A robot joint's aluminium housing is closed by a plastic cap on a slanted, oval face. Between them we need a seal against coolant splash and cutting oil, to IP54.

All sizes are in the plane of that face, from its centre; the long axis is y.
- Housing opening: 126 x 130.4 mm.
- Recess in the cap's underside: 148.2 x 153.4 mm, 1 mm deep. Round it, the cap's rim comes down hard on the housing.
- The cap is hollow: within 145.5 x 150.7 mm the recess has no roof, except at the screws' bosses. These reach 4.3 mm from each screw's axis, inward and to both sides, and join the cap's wall.
- Three M3 screws pass through at x = ±59.8, y = 35.7, and at x = 0, y = -71.4.

The cap is thin plastic held by only these three screws, so the seal must not push it up between them. Fitters open the joint for service and put the same seal back. Two joints of this size go into each robot: 500 seals a year.

With three screws in a thin cap, only a soft seal closes evenly. Closed-cell NBR foam needs little force and resists cutting oil. It is laser cut from 1.5 mm sheet. The recess is 1 mm deep, so under the cap's wall and bosses the foam is squeezed by a third, and the cap's rim sets that squeeze whatever the screws' torque.

The outline is an oval of 147.8 x 153 mm, which leaves 0.2 mm all round in the recess, so the foam drops in without folding. The inside follows the housing's opening. This makes a ring about 11 mm wide. Between the screws only its outermost 1.1 mm lies under the cap's wall and seals, or 0.9 mm where the seal lies 0.2 mm off centre; the rest is free in the cap's hollow and keeps the ring in shape. So narrow a strip leaves little room for a poor cut: IP54 is still to be shown by a dust and splash test on a shut joint.

The screws pass through the ring in 3.4 mm holes, with at least 3 mm of foam outside them and 4 mm inside. The bosses squeeze about 2.6 mm of it round each hole, and a leak along a screw must pass this before it reaches the cap's hollow.

The model, in OpenSCAD:

```openscad
// Large cap gasket.

$fn = 360;

GASKET_T = 1.5;
CAP_RIM = 0.9;

barrel = 150;
slant = 15;  // the cap's seat: its slant and its opening
opening = 126;
oval = 1 / cos(slant);

CAP_TURN = 30;
clear_3 = 3.4;  // clearance hole for M3

module ellipse(r) {
    scale([1, oval]) circle(r);
}

module cap_screws() {
    r = (barrel + opening) / 4;
    for (k = [0:2]) {
        turn = CAP_TURN + 120 * k;
        translate([r * cos(turn), r * sin(turn) * oval]) children();
    }
}

module gasket() {
    linear_extrude(GASKET_T)
        difference() {
            ellipse(barrel / 2 - CAP_RIM - 0.2);
            ellipse(opening / 2);
            cap_screws() circle(d = clear_3);
        }
}

gasket();
```
